Each survey drone has four foam control surfaces, and each surface needs a lever by which a rod moves it. One design must serve all four, 12,000 a year.

Heights are from the foam's face, distances from the hinge line. The rod is held in a swivelling stopper with a 2.8 mm pin. Between the stopper's shoulder and its retaining clip there is 2.7 mm for the lever. The pin's axis must stand 17 mm above the face and 5 mm behind the hinge, or 3 mm on one of the surfaces. Keep the first 4 mm behind the hinge free at the face.

Where the lever is glued on, the foam is at least 5.9 mm thick and soft: it dents under about 0.3 MPa. The rod pushes or pulls along the surface's chord with up to 21 N when the servo stalls at the end of its travel. The pin turns in the lever throughout every flight.

Constant swivelling and knocks suit PA6, and 12,000 a year pays for an injection mould parted in the lever's middle plane.

The blade is 2.5 mm thick, which leaves 0.2 mm of play under the clip. The hole is 3.0 mm for the 2.8 mm pin, in an eye 7.2 mm across. The blade leans forward toward the hinge, so the foot can start 2 mm behind the pin's axis and leave the hinge free.

Near the foot the blade is 9 mm wide: 21 N x 11 mm over 34 mm³ is about 7 MPa.

The foam is the weak side. A bare blade edge, 15 x 2.5 mm, would press it with nearly 4 MPa at stall. A foot of 15 x 16 mm would bring that down to about 0.6 MPa. That is still twice what the foam bears, so a stall could dent it and work the lever loose. The foot is therefore 40 mm long along the hinge: 21 N x 17 mm over 1500 mm³ is about 0.24 MPa. It is 4 mm thick, which makes it about ten times as stiff against twisting as 1.8 mm would, so that its ends carry their share. Where hinge tape lies on the same face, the tape's designer is asked to cut it back to 4 mm behind the hinge, over 42 mm along it. The mould's draft lifts the foot's ends 0.2 mm off the foam, so the lever is set in thickened epoxy, which fills the gap. The glue under the foot takes the push along the surface: 21 N over 600 mm² is under 0.04 MPa. A keel 9 mm long and 3 mm deep adds glued area, yet stays inside the thinnest foam.

The model, in CadQuery:

```python
"""Horn. x aft from the foot's front edge, which lies 7 mm behind the hinge line (5 mm on one surface); y away from the foam's face."""

import cadquery as cq

HORN_T = 2.5
HORN_BASE = 15
HORN_FOOT = 40  # along the hinge
HORN_FOOT_T = 4
HORN_HOLE = (-2, 17)
HORN_KEEL = (2, 11, 3)
STOPPER_PIN = 2.8


(x, y), (start, end, deep) = HORN_HOLE, HORN_KEEL
eye = cq.Workplane("XY").center(x, y).circle(3.6).extrude(HORN_T / 2, both=True)
pin = cq.Workplane("XY").center(x, y).circle(STOPPER_PIN / 2 + 0.1).extrude(HORN_T, both=True)
foot = (
    cq.Workplane("XY")
    .rect(HORN_BASE, HORN_FOOT_T, centered=False)
    .extrude(HORN_FOOT / 2, both=True, taper=0.6)  # the foot spreads the load on the foam
)
horn = (
    cq.Workplane("XY")
    .polyline([(0, 0), (start, 0), (start, -deep), (end, -deep), (end, 0), (HORN_BASE, 0), (HORN_BASE, HORN_FOOT_T), (9, 6), (x + 3.1, y + 1.5), (x - 3.3, y - 1), (0, 6)])
    .close()
    .extrude(HORN_T / 2, both=True)
    .union(eye)
    .cut(pin)
    .union(foot)
)

result = horn
```
